- Job: give a hatch catch an upright, firm seat on the sloping outer wall of a drone's body.
- Datum: midway between the catch's two screws, on its flat back; y outward, z up.
- Catch: 24 mm wide, foot from z = -9 to +6. Two M3 screws at x = ±7 reach 5 mm past its back.
- Wall: 1.6 mm PC-ABS sheet. Its outer face lies at y = -5.6 at the datum, leans inward by 8° as it rises, and is hollow in plan with a radius of about 162 mm. Two 8 mm holes lie on the screw axes.
- Room: a lip below z = -9.9, the hatch's skirt above z = 12, hatch guides beyond x = ±19.
- Load: the hatch pulls the catch up with 31 N at most.
- Rain outside, electronics inside: no water may pass the screws.
- 120 a year.

The catch is flat and the wall is sloped and hollow, so the pad is a wedge whose back copies the wall less a 0.15 mm glue line. Powder-printed PA12 gives that surface without a tool.

The face is 32 x 18 mm. Round the wall's two holes that leaves about 470 mm² to bond. Spread over it, 31 N is 0.07 MPa in the glue, and the outline stays clear of lip, skirt and guides.

The pad is only about 5.3 mm thick at the screws, and the thin wall can't hold a thread. Two 7.4 mm spigots therefore run on through the wall's holes to 8.5 mm behind the face. They also locate the pad while the glue sets. Each has a 4 mm hole for an M3 insert 5 mm long, with 1.7 mm of nylon round it. The hole is 7 mm deep and blind, so water that follows a screw stops there.

The model, in CadQuery:

```python
"""Catch pad. Bonded to the rear flank.
The origin is the body's centre, at the height of the seam between its two shells; y points aft and z up. The brief's datum lies at (0, 102, 11.5)."""

import math
import cadquery as cq

SEAM = 229.5
BOND = 0.15
FLANK, FLANK_R = 98, 160  # the four concave flanks: distance from the centre, radius
RIM = 264
FLANK_DRAFT = 8
SPIGOT = 7.4
CATCH_Y = 102
CATCH_W = 24
CATCH_SCREW_X, CATCH_SCREW_Z = 7, 241


def front(y):
    """A plane across the body at y, facing forward; its second coordinate is the height above the floor."""
    return cq.Workplane("XZ", origin=(0, y, -SEAM))


# the drafted rear flank is a cone about an upright axis aft of the body
draft = math.radians(FLANK_DRAFT)
foot_r = FLANK_R - BOND / math.cos(draft)
height = RIM - SEAM
flank = cq.Solid.makeCone(
    foot_r, foot_r + height * math.tan(draft), height, pnt=cq.Vector(0, FLANK + FLANK_R, 0)
)

spots = [(-CATCH_SCREW_X, CATCH_SCREW_Z), (CATCH_SCREW_X, CATCH_SCREW_Z)]
result = (
    front(CATCH_Y)
    .center(0, CATCH_SCREW_Z)
    .rect(CATCH_W + 8, 18)
    .extrude(10)
    .edges("|Y")
    .fillet(2)
    .intersect(cq.Workplane(obj=flank))
    .union(front(CATCH_Y).pushPoints(spots).circle(SPIGOT / 2).extrude(8.5))
    .cut(front(CATCH_Y).pushPoints(spots).circle(2).extrude(7))
)
```
